Behind its pivot, the lifting arm needs a tail that takes the cylinder's pull and carries the counterweights. Datum: the main pivot, x forward along the arm, z up, in mm.

An 88 mm pivot boss sits at (0, 0), and an 88 mm bearing eye at (-285, 7); both are welded in. The cylinder's clevis comes from below and straddles the eye. Its slot is 35 wide, 70 across and 72 deep from the pin, and it swings up to 34 degrees toward the discs and 31 toward the boss.

An M24 stud at (-775, -40) carries 102 kg of discs, 230 across, half on each side. Pads 80 square for the end stops are welded on flat edges: above at x = -215 and below at x = -155, both 66 from the pivot's line.

The cylinder pulls up to 15.1 kN. Indoors, 40 a year.

Everything lies in one plane, so a single S355 plate does it, profile-cut, with the two 88.3 mm holes milled and the stud's 25 mm hole drilled. At 15.9 mm it enters the clevis's 35 mm slot with room on both sides.

The worst section is just behind the boss, 50 mm from the pivot and about 118 mm high. The cylinder gives 15.1 × 0.235 = 3.55 kNm and the discs 0.73 kNm; over 36,900 mm³ that is 116 MPa.

The eye gets a 116 mm round of plate about it. Beside that, the lower edge rises to z = -30. At 34 degrees the corner of the clevis's slot comes within about 40 mm of the eye's level, and a straight edge at -66, 73 mm below the eye, would foul it.

The upper and lower edges run straight where the stop pads sit. Four 6.6 mm holes let the plate be screwed down for milling.

The part in build123d (millimetres):

```python
"""Tail plate, drawn lying flat: y here is the brief's z, and the thickness runs along z from 0."""

from functools import cache
from build123d import *

PLATE_16 = 15.88
CLEAR = {4: 4.5, 5: 5.5, 6: 6.6, 8: 9, 10: 11, 12: 13.5, 16: 17.5, 20: 22, 24: 26}
SLIP = 0.15  # room in a laser-cut or milled hole for what is welded into it
BOSS_D = 88
LIFT_LEVER, TAIL_HALF, TAIL_NECK, TAIL_EYE, TAIL_RING = 285, 66, 52, (88, 32), 58
TAIL_EYE_AT, CLEVIS_NOTCH = (-LIFT_LEVER, 7), -30
WEIGHT_AT = (-775, -40)
STUD_HOLE = 25
TAIL_HOLDS = [(-90, -40), (-90, 25), (-375, 25), (-700, -40)]  # screwed down by these on the mill
TAIL_OUTLINE = [(60, 60, 58), (-25, 60, 40), (-50, TAIL_NECK, 40), (-95, TAIL_NECK, 60), (-150, TAIL_HALF, 60), (-370, TAIL_HALF, 200), (-835, 15, 50),
                (-835, -98, 50), (-540, -98, 150), (-367, CLEVIS_NOTCH, 80), (-214, CLEVIS_NOTCH, 10), (-200, -TAIL_HALF, 4), (60, -TAIL_HALF, 58)]


def outline(points):
    """A sketch through corners (x, y, radius)."""
    with BuildSketch() as sketch:
        area = sum(a[0] * b[1] - b[0] * a[1] for a, b in zip(points, points[1:] + points[:1]))
        Polygon(*[p[:2] for p in (points if area > 0 else points[::-1])], align=None)
        for x, y, radius in points:
            if radius:
                fillet(sketch.vertices().sort_by_distance((x, y, 0))[0], radius)
    return sketch.sketch


def holes(spots, d):
    """Round holes in the sketch that is being drawn."""
    with Locations(*spots):
        Circle(d / 2, mode=Mode.SUBTRACT)


@cache
def make_tail_plate():
    with BuildPart() as part:
        with BuildSketch():
            add(outline(TAIL_OUTLINE))
            with Locations(TAIL_EYE_AT):
                Circle(TAIL_RING)
            Circle(BOSS_D / 2 + SLIP, mode=Mode.SUBTRACT)
            holes([TAIL_EYE_AT], TAIL_EYE[0] + 2 * SLIP)
            holes([WEIGHT_AT], STUD_HOLE)
            holes(TAIL_HOLDS, CLEAR[6])
        extrude(amount=PLATE_16)
    return part.part


result = make_tail_plate()
```
